This is the skin of the door that closes a pallet wrapper's film carriage. Measure sideways from the hinge axis and up from the carriage floor. Two hinge sockets, 12 mm across and 30 mm long, are welded to its outer face, starting 98 and 488 mm up. It shuts against a 20 mm wide post whose near edge is at 402 mm, and the carriage roof is at 585 mm. A 40 mm square tube, centred at 192 mm, and two arms, which start 70 mm from the axis, are welded behind it and carry the film's guide rollers. At the stretch motor's rated torque the film pulls these outward with about 780 N at mid-height. The skin passes that on to the hinges and the latch, whose bolt holds only at the floor. It carries a bow handle (two M6 side by side, 140 mm apart, centred at 297, 378 up), a latch (M6 at 362, 28 and 56 up) and an interlock key (two M4 side by side, 28 mm apart, centred at 374, 533 up). It swings 120 degrees. 200 a year.

The tube and arms behind it gather the film's pull, and with a bar behind each hinge the skin can be a flat sheet without folds. It is 2 mm S235, laser-cut with all its holes, welded to its frame and then powder coated. At this volume a flat blank needs no tool, and the square tube up its back stiffens it beside the handle.

The skin alone is too weak beside the upper hinge. The latch holds only the foot, so that hinge takes about 500 N. At the arms' ends, 70 mm away, this would put 35 N m on some 165 mm of bare 2 mm sheet: 320 N/mm², against a yield of 235. So a 25 x 5 mm flat bar, also S235, lies behind the middle of each socket, welded on edge to the skin from the hinge edge to the tube, and to the tube itself. It stays 20 mm clear of the nearest film roller. Where it meets the tube, 172 mm from the axis, the bar alone bears the 86 N m at 165 N/mm².

It is 419.5 mm wide and 577 mm tall. The hinge edge starts 0.5 mm from the axis, under the sockets, which touch its outer face. The far edge reaches 420 mm and covers 18 mm of the 20 mm post, so the door has a firm stop along its whole height.

There is 6 mm of air above the floor and 2 mm under the roof, so the door swings without rubbing. The handle and latch holes are 6.6 mm, those of the interlock key 4.5.

The model, in CadQuery:

```python
"""Carriage door, in the whole machine's coordinates.

x points out through the door, y away from the hinge and z up. The hinge axis is at y = -92, the carriage floor at z = 72.
"""

import cadquery as cq

SIDES = (-1, 1)  # left, right
CLEAR = {3: 3.4, 4: 4.5, 5: 5.5, 6: 6.6, 8: 9, 10: 11, 12: 13}
CASE_X = (480, 665)
CARRIAGE_HINGE = (671, -92)
CARRIAGE_HINGE_Z, SOCKET_L = (170, 560), 30  # the hinge sockets' feet, and their length
DOOR_Z = (78, 655)
DOOR_EDGE = 328
DOOR_T = 2
BRACE_Y, BRACE_SIZE = 100, 40  # the square tube behind the skin
HINGE_BAR = (25, 5)
BOLT_AT = (685, 270)
BOLT_SCREW_Z = (100, 128)
HANDLE_AT = (205, 450)
HANDLE_SPAN = 140
INTERLOCK_AT = (640, 282)

HANDLE_SCREWS = [(HANDLE_AT[0] + s * HANDLE_SPAN / 2, HANDLE_AT[1]) for s in SIDES]
KEY_Z = 605
KEY_SCREWS = [(INTERLOCK_AT[1] + s * 14, KEY_Z) for s in SIDES]
DOOR_X = CASE_X[1] - DOOR_T

hinge_edge = CARRIAGE_HINGE[1] + 0.5
bar_end = BRACE_Y - BRACE_SIZE / 2
deep, t = HINGE_BAR

result = (
    cq.Workplane("YZ", origin=(DOOR_X, 0, 0))
    .moveTo((hinge_edge + DOOR_EDGE) / 2, sum(DOOR_Z) / 2)
    .rect(DOOR_EDGE - hinge_edge, DOOR_Z[1] - DOOR_Z[0])
    .extrude(DOOR_T)
    # a flat bar, welded on edge, takes each hinge's load to the tube
    .pushPoints([((hinge_edge + bar_end) / 2, z + SOCKET_L / 2) for z in CARRIAGE_HINGE_Z])
    .rect(bar_end - hinge_edge, t)
    .extrude(-deep)
    .pushPoints(HANDLE_SCREWS + [(BOLT_AT[1], z) for z in BOLT_SCREW_Z])
    .circle(CLEAR[6] / 2)
    .cutBlind(DOOR_T)
    .pushPoints(KEY_SCREWS)
    .circle(CLEAR[4] / 2)
    .cutBlind(DOOR_T)
)
```
